The cap is the window and side wall of a compass's sealed oil capsule. Heights are from the seam, the top face of the capsule floor's acrylic rim, 15.1 to 16.2 mm in radius. Inside that rim lies a dial of 15.0 radius with its face at -0.8, which the cap must keep from lifting. The needle's tips sweep a radius of 13.3 at 1.3 to 1.6, and may rise 2.1 when it tilts. Its hub, 3.2 across with its top at 3.5, hangs loose on a pin; when the compass is turned over it may drop 0.2 to 0.5 and must stay central. Outside, a bezel with a bore of 16.4 radius turns round the cap, its top at 5.0. The isoparaffin filling changes by 84 mm³ either way between -20 and +50 °C, which window and floor share by flexing. Yearly need: 100,000.

It must be clear, weld to acrylic and bend without cracking, so it is impact-modified acrylic, moulded in a polished cavity and welded ultrasonically at the seam.

The window is 1.1 thick over an inside radius of 14.4, and moves an estimated 0.15 mm with the oil. That radius leaves the needle's tips 1.1 mm. The window's underside is at 3.9, so the hub can drop 0.4. A guard ring of 1.9 inside radius hangs 0.8 down from it. It overlaps the hub's top by 0.4 even at rest, and by 0.8 with 0.3 clearance round it when the hub drops, and so keeps the hub central.

A tongue reaches 0.7 below the seam. It guides the cap into the rim and stops 0.1 above the dial. A flat 0.3 deep on the side takes the gate, so its scar clears the bezel and the window stays clean.

The part in CadQuery (millimetres):

```python
"""Capsule cap."""

from math import radians, tan
import cadquery as cq

DRAFT = 1
ROOT_R = 0.3  # in the inside corners of mouldings
FEED_FLAT = 0.3  # a flat on a round moulding, which keeps the scar of its feed clear of what surrounds it
TOP = 12  # window and bezel above the housing's back
CAP_R, CAP_WALL, WINDOW_T, CAP_EDGE = 16.2, 1.8, 1.1, 0.7
GUARD_R, GUARD_T, GUARD_H = 1.9, 1, 0.8  # ring round the hub
CAPSULE_Z = 3.8
DIAPHRAGM_T, DIAPHRAGM_ROOM = 1, 0.4  # floor and window each flex 0.15 to follow the oil from -20 to 50 C
TONGUE_H, TONGUE_LEAD = 0.7, 6  # guides the cap into the floor and shuts the dial in
DIAL_R = 15
DIAL_T = 1
DIAL_PLAY = 0.1
DIAL_Z = CAPSULE_Z + DIAPHRAGM_T + DIAPHRAGM_ROOM
SEAM_Z = DIAL_Z + DIAL_T + DIAL_PLAY + TONGUE_H


def lean(height, angle=DRAFT):
    """How far a drafted wall leans over its height."""
    return height * tan(radians(angle))


def rib(r, width, z, height):
    """Section of a drafted ring from r outward, standing on z (hanging, if the height is negative)."""
    d = lean(abs(height))
    return [(r - d, z), (r, z + height), (r + width, z + height), (r + width + d, z)]


def feed_flat(r, side=-1):
    """The plane of the flat on a rim of radius r, to the west (-1) or the east (1)."""
    return cq.Plane(origin=(side * (r - FEED_FLAT), 0, 0), xDir=(0, 1, 0), normal=(-side, 0, -lean(1, DRAFT / 2)))


high, inside = TOP - SEAM_Z, CAP_R - CAP_WALL
roof = high - WINDOW_T
section = [
    (0, high), (0, roof), *rib(GUARD_R, GUARD_T, roof, -GUARD_H), (inside, roof),
    (inside + lean(roof + TONGUE_H, DRAFT / 2), -TONGUE_H), (DIAL_R - lean(TONGUE_H, TONGUE_LEAD), -TONGUE_H),
    (DIAL_R, 0), (CAP_R, 0), (CAP_R - lean(high), high),
]
cap = (
    cq.Workplane("XZ")
    .polyline(section).close()
    .revolve(360, (0, 0, 0), (0, 1, 0))
    .faces(">Z").edges("%CIRCLE").fillet(CAP_EDGE)
)
cap = cap.edges("%CIRCLE").filter(lambda e: abs(e.Center().z - roof) < 0.01).fillet(ROOT_R)
cap = cap.cut(cq.Workplane(feed_flat(CAP_R)).rect(4 * CAP_R, 4 * CAP_R).extrude(-CAP_R))

result = cap
```
